- Job: floor of a small tracked robot; it holds the two side plates square and carries a 0.4 kg battery.
- Datum: hull centre, y aft, heights from the floor's underside.
- Side plates: inner faces 136 mm apart, M4 screws from outside at height 10, y = -140, -66, 70 and 148.
- Keep clear at the side plates: motor mounts from y = -129 to -78, belt tensioners from y = 89 to 140.
- The battery, 42 x 135 x 28 mm, centred at y = 2, goes in from below. Hands must also reach plugs and tensioners between y = 75 and 140.
- A cover closes this from below with M3 screws at (±32, -50), (±32, 54) and (±56, 134).
- A screwdriver reaches up to screws at (0, -140) and (±17, -140).
- Charging socket: 12 mm neck with 11 mm flats, facing forward at x = 36, height 16.
- Five a year, used outdoors.

The floor must meet two upright side plates and stay open in the middle, so I fold it from one 1.5 mm aluminium sheet. It is laser-cut, then bent on the brake, which needs no tooling for five a year.

Three tabs a side, 18 mm high, stand against the side plates. They stop short of the motor mounts and the tensioners. The sheet holds only two turns of an M4 thread, so the tabs take clinch nuts in 5.4 mm holes, and the cover's M3 screws get clinch nuts too.

The opening is stepped: 52 mm wide under the battery, which leaves 5 mm on each side for straps, and 100 mm wide at the rear for hands. Three 9 mm holes let the screwdriver through. The front edge folds up into a wall 30 mm high and 100 mm wide. It carries the charging socket in a hole with flats, so the socket can't turn when its nut is tightened.

The model, in CadQuery:

```python
"""Floor tray."""

import cadquery as cq

CLINCH_HOLE = {3: 4.2, 4: 5.4}
HULL_W = 152
SIDE_T = 8
SIDE_OUT = HULL_W / 2
SIDE_IN = SIDE_OUT - SIDE_T
SIDE_BOTTOM = 38
RIB_X = 17
RIB_FOOT_Y = -140
TRAY_T, TRAY_BEND, TRAY_RELIEF = 1.5, 1.5, 2
TRAY_HALF = SIDE_IN - TRAY_BEND - TRAY_T - TRAY_RELIEF
TRAY_TABS, TRAY_REAR = [(-150, -130), (-73, 78), (141, 155)], 158
TRAY_TAB_H, TRAY_WALL_H, TRAY_WALL_HALF = 18, 30, 50
TRAY_FRONT = TRAY_TABS[0][0] - TRAY_RELIEF - TRAY_BEND - TRAY_T
TRAY_SCREW_Y, TRAY_SCREW_Z = (-140, -66, 70, 148), 48
DRIVER_HOLE = 9  # the screwdriver's ways to the three screws above the floor
CHARGE_X, CHARGE_UP, CHARGE_PLAY = 36, 16, 0.2  # the charging socket in the tray's front wall
CHARGE_NECK = 12
CHARGE_FLATS = 11
WINDOW, WINDOW_R = [(52, -73, 77), (100, 66, 146)], 3  # width, front and rear: under the battery, and under the plugs and tensioners
HATCH_SCREWS = [(side * x, y) for side in (-1, 1) for x, y in ((32, -50), (32, 54), (56, 134))]
BOOM_SCREW_Y = (-42, -62, RIB_FOOT_Y)


def strip(plane, edge, way, height):
    """The edge view of a strip that leaves the floor at edge, towards way (1 or -1), and bends up to height."""
    bend = edge + way * TRAY_RELIEF
    inside = bend + way * TRAY_BEND
    outside = inside + way * TRAY_T
    return (
        plane.moveTo(edge, 0)
        .lineTo(bend, 0)
        .tangentArcPoint((outside, outer), relative=False)
        .lineTo(outside, height)
        .lineTo(inside, height)
        .lineTo(inside, outer)
        .tangentArcPoint((bend, TRAY_T), relative=False)
        .lineTo(edge, TRAY_T)
        .close()
    )


RIB_FEET = [(x, RIB_FOOT_Y) for x in (RIB_X, -RIB_X)]


def tray_openings():
    """The hatch's window and nuts, and the ways for a driver."""
    openings = (
        cq.Workplane("XY")
        .pushPoints(HATCH_SCREWS)
        .circle(CLINCH_HOLE[3] / 2)
        .extrude(TRAY_T)
        .pushPoints(RIB_FEET + [(0, BOOM_SCREW_Y[-1])])
        .circle(DRIVER_HOLE / 2)
        .extrude(TRAY_T)
    )
    for width, front, rear in WINDOW:
        openings = openings.union(
            cq.Workplane("XY")
            .center(0, (front + rear) / 2)
            .rect(width, rear - front)
            .extrude(TRAY_T)
            .edges("|Z")
            .fillet(WINDOW_R)
        )
    return openings


def charge_hole():
    plane = cq.Workplane("XZ", origin=(CHARGE_X, TRAY_FRONT, CHARGE_UP))
    neck = plane.circle((CHARGE_NECK + CHARGE_PLAY) / 2).extrude(-TRAY_T)
    flats = plane.rect(2 * CHARGE_NECK, CHARGE_FLATS + CHARGE_PLAY).extrude(-TRAY_T)
    return neck.intersect(flats)


front, outer = TRAY_TABS[0][0], TRAY_BEND + TRAY_T
tray = (
    cq.Workplane("XY")
    .center(0, (front + TRAY_REAR) / 2)
    .rect(2 * TRAY_HALF, TRAY_REAR - front)
    .extrude(TRAY_T)
    .cut(tray_openings())
)
for start, end in TRAY_TABS:
    for side in (-1, 1):
        plane = cq.Workplane("XZ", origin=(0, end, 0))
        tray = tray.union(strip(plane, side * TRAY_HALF, side, TRAY_TAB_H).extrude(end - start))
wall = strip(cq.Workplane("YZ"), front, -1, TRAY_WALL_H).extrude(TRAY_WALL_HALF, both=True)
tray = tray.union(wall).cut(charge_hole())
screws = (
    cq.Workplane("YZ")
    .pushPoints([(y, TRAY_SCREW_Z - SIDE_BOTTOM) for y in TRAY_SCREW_Y])
    .circle(CLINCH_HOLE[4] / 2)
    .extrude(HULL_W / 2, both=True)
)

result = tray.cut(screws)
```
